This is the moving clamp of a screw terminal for stranded wires of 2.5 to 35 mm². A fixed copper bar, 7.5 wide and 2 mm thick, passes through it. An M5 screw stands with its tip on the bar's top face, its head 16 mm above that face; turning it must draw the clamp up and squeeze the wire against the bar's underside. The terminal must open at least 8 mm and close to under 1 mm. It slides in a plastic cell 12.4 mm along the wire and 12.5 mm across, with a floor 14.7 mm below the bar's underside. Tightening torque is 4.5 N·m, about 4.5 kN of pull. 180,000 are needed each year.

I fold the clamp from one 12 mm wide strip of 2 mm DC01 round a mandrel in a progressive die. Inside it is 8.2 mm wide, which clears the bar by 0.35 mm a side. Outside it measures 12 x 12.2 mm, so the cell's walls stop it turning.

The strip's ends overlap on top. One sheet would give the M5 thread 2.5 turns; the doubled top gives five.

Fully open, the floor of the cage lies 8.7 mm below the bar, and it rises 8.45 mm to close to 0.25 mm. The smallest wire is clamped well before that.

The hard-worked place is the floor. With 4.5 kN at the middle of a 10.2 mm span with fixed ends, bending is 4,500 x 10.2 / 8 / 8 mm³, about 720 MPa at the skin; with hinged ends it is twice that, about 1,430 MPa. The side walls are the same 2 mm strip and give at the corners, so the true figure lies between. Plain DC01 would yield, so the cage is case-hardened, then zinc plated and baked straight afterwards, because hydrogen from the plating can crack a hard case under load. A real wire spreads the load, but the torque still needs a test.

The model, in build123d:

```python
"""Cage, drawn fully open. x runs along the wire, z up toward the screw's head; the bar's underside is at z = 24."""

from build123d import *

ON_Z = (Align.CENTER, Align.CENTER, Align.MIN)
CAGE_T, CAGE_R, CAGE_L, CAGE_W, CAGE_Z, CAGE_GAP, CAGE_LAPS = 2, 1, 12, 8.2, 15.3, 0.25, (3.4, -4.5)
CAGE_Y = (CAGE_W + CAGE_T) / 2
BAR_T = 2
BAR_Z = 24
CAGE_TOP = BAR_Z + BAR_T + CAGE_GAP + CAGE_T / 2
CAGE_LINE = [(CAGE_LAPS[0], CAGE_TOP), (-CAGE_Y, CAGE_TOP), (-CAGE_Y, CAGE_Z - CAGE_T / 2), (CAGE_Y, CAGE_Z - CAGE_T / 2),
             (CAGE_Y, CAGE_TOP + CAGE_T + 0.05), (CAGE_LAPS[1], CAGE_TOP + CAGE_T + 0.05)]
SCREW_D = 5


def bent(line, thickness, radius):
    """The edge view of a strip, bent about its middle line with this inner radius."""
    with BuildSketch() as edge:
        with BuildLine():
            FilletPolyline(*line, radius=radius + thickness / 2)
        trace(line_width=thickness)
    return edge.sketch


with BuildPart() as cage:
    with BuildSketch(Plane.YZ):
        add(bent(CAGE_LINE, CAGE_T, CAGE_R))
    extrude(amount=CAGE_L / 2, both=True)
    with Locations((0, 0, CAGE_TOP - CAGE_T)):
        Cylinder(SCREW_D / 2, 3 * CAGE_T, align=ON_Z, mode=Mode.SUBTRACT)

result = cage.part
```
